This is the body of a servo electric cylinder with 150 mm stroke. It joins the two ends and guides the piston. Datum: its rear face and the rod's axis.

- A 94 mm square bearing block bolts to the rear face, and a flange 95 mm high to the front face at 285 mm. Each has four M10 screws on a 72 mm square, reaching 21 mm in.
- Gland, rod guide and piston rings all centre in an 82 mm H7 bore.
- Two opposite piston keys, 11.95 mm wide with tips 44.7 mm from the axis, slide along it and pass on 56 N m.
- Air must get past the 80.5 mm piston. The piston's four vents face points 14 mm to the side of the axis and 38.5 mm toward the keys.
- An M16 x 1.5 breather enters 77 mm from the datum, midway between the keys.
- Drop-in cylinder sensors for a 5.2 mm slot mouth must be adjustable from outside.
- Axial load is 30 kN both ways. 600 a year.

Almost everything asked for runs the full length, so I extrude it in 6063-T6, then saw, mill square, tap, hone and anodise it.

The section is 94 mm square, level with the block. It leaves 6 mm beside the 82 mm bore and 2 mm behind the key grooves. Those grooves are 12.3 mm wide and 4 mm deep, which gives the keys 0.35 mm across and 0.3 mm at the tip. Four half-round grooves, 8 mm wide, lie over the piston's vents and carry the air.

The cores of the corner holes are extruded too, so the M10 threads need only tapping, 25 mm deep for 21 mm of screw. Two T-slots on every face let the fitter choose the sensors' side.

About 2,800 mm² of metal carries 30 kN at 11 MPa. Room for the grooves and slots sets the section, not strength. Small chamfers at both ends of the bore lead the rings in.

The part in CadQuery (millimetres):

```python
"""Short barrel."""

import math
import cadquery as cq

EDGE = 0.5
SIDE, CORNER, BORE, TIES = 94, 8, 82, 72  # corner screws as ISO 15552 size 80
NUT_FLANGE_T = 12  # DIN 69051 ball nut
SPIGOT = 14
PISTON = 75
SPARE = 5
STROKE_SHORT = 150
TIE, TIE_PITCH, TIE_DEPTH = 10, 1.5, 25  # corner screws and their tapped depth
SLOT_AT = 25  # switch slots, from the middle of a face
SLOT_MOUTH, SLOT_LIP, SLOT_W, SLOT_DEPTH = 5.2, 1.2, 6.5, 5.5  # T-slot for cylinder sensors
KEYWAY_W, KEYWAY_DEPTH = 12.3, 4  # anti-rotation grooves
AIR_GROOVE, AIR_GROOVE_AT = 8, 14  # four grooves lead the air past the piston
PORT, PORT_Z = 16, 77  # breather port, M16 x 1.5; 48 mm from home the nut's grease nipple stands under it
BUMPER_T = 6
REAR_SEAT = 12

# The piston's rear face when the nut meets the rear bumper.
rear_stop = REAR_SEAT + BUMPER_T + NUT_FLANGE_T
length = rear_stop + PISTON + STROKE_SHORT + 2 * SPARE + BUMPER_T + SPIGOT
half = SIDE / 2

barrel = (
    cq.Workplane("XY")
    .rect(SIDE, SIDE)
    .circle(BORE / 2)
    .extrude(length)
    .edges("%CIRCLE")
    .chamfer(EDGE)
    .edges("|Z and (<X or >X)")
    .fillet(CORNER)
)

keyways = (
    cq.Workplane("XY")
    .rect(KEYWAY_W, BORE + 2 * KEYWAY_DEPTH)
    .extrude(length)
    .edges("|Z")
    .fillet(EDGE)
)
air_grooves = (
    cq.Workplane("XY")
    .rarray(2 * AIR_GROOVE_AT, math.sqrt(BORE**2 - 4 * AIR_GROOVE_AT**2), 2, 2)
    .circle(AIR_GROOVE / 2)
    .extrude(length)
)
barrel = barrel.cut(keyways).cut(air_grooves)

# corner screws: core hole right through, full diameter at both ends
for z, d, depth in (
    (0, TIE - TIE_PITCH, length),
    (0, TIE, TIE_DEPTH),
    (length - TIE_DEPTH, TIE, TIE_DEPTH),
):
    barrel = barrel.cut(
        cq.Workplane("XY", origin=(0, 0, z))
        .rarray(TIES, TIES, 2, 2)
        .circle(d / 2)
        .extrude(depth)
    )

# switch slots
slot = (
    cq.Workplane("XY")
    .center(half - (SLOT_DEPTH + SLOT_LIP) / 2, 0)
    .rect(SLOT_DEPTH - SLOT_LIP, SLOT_W)
    .extrude(length)
    .edges("|Z")
    .fillet(EDGE)
    .union(
        cq.Workplane("XY")
        .center(half, 0)
        .rect(2 * SLOT_LIP + 1, SLOT_MOUTH)
        .extrude(length)
    )
)
for angle in (0, 90, 180, 270):
    for across in (SLOT_AT, -SLOT_AT):
        barrel = barrel.cut(
            slot.translate((0, across, 0)).rotate((0, 0, 0), (0, 0, 1), angle)
        )

# breather port
port = cq.Workplane("YZ", origin=(0, 0, PORT_Z)).circle(PORT / 2).extrude(half)

result = barrel.cut(port)
```
